A sheet-metal cowl slides over the rear of a motor housing and is held by M6 screws, two in line at each of four T-slots. I need the threaded piece that goes in a slot.

The slot is open at the housing's rear end, our datum. It is 15 wide and 8.3 deep under its lips, and the mouth between the lips is 9.4. The screws sit 13 and 106.5 in front of the datum, and their tips reach to 1.6 above the slot's floor.

The cowl comes off for brake service with the motor in any position, even upside down, and the threads must still be in place when it goes back on. Nothing may stick out of the housing's end. Four per motor, 8,000 a year.

Two loose nuts per slot would have to be found and lined up under the cowl. One bar with both threads keeps their 93.5 spacing by itself.

It is bright flat bar of S235, 14 by 6, sawn to 117. At 14 wide it cannot turn in the 15 slot. At 6 thick it gives an M6 screw a full diameter of thread and leaves 2.3 below it.

A third thread, M5, sits 30 from the rear end. A set screw in it stands on the slot's floor and presses the bar up against the lips, so the bar stays put with the cowl off. The rear end lies flush with the housing, which gives the fitter his setting without measuring. Stock width and thickness are used as bought, so only sawing, drilling, tapping and zinc plating remain.

CAD program (FreeCAD, mm):

```python
"""Slot nut. A bar for both screws of a T-slot. x runs rearward from the bar's front end; the stations below count from the motor's flange face, 490 in front of the housing's rear end. z = 0 bears under the lips; a set screw on the slot's floor keeps it there with the cowl off."""

import FreeCAD as App
import Part
from FreeCAD import Vector

HOUSING_X, HOUSING_L = -47, 443
HOUSING_END = HOUSING_X - HOUSING_L
COWL_SCREW_X = (-383.5, -477)
NUT_SECTION, NUT_X, NUT_LOCK_X = (14, 6), -373, -460  # one tapped bar in each T-slot, flush with the housing's end


def slot_nut_threads():
    """Size and place of the threads, from the bar's front end."""
    return [(6, NUT_X - x) for x in COWL_SCREW_X] + [(5, NUT_X - NUT_LOCK_X)]


width, height = NUT_SECTION
nut = Part.makeBox(NUT_X - HOUSING_END, width, height, Vector(0, -width / 2, -height))
for d, x in slot_nut_threads():
    nut = nut.cut(Part.makeCylinder(d / 2, height + 2, Vector(x, 0, -height - 1)))

result = nut
Part.show(result)
```
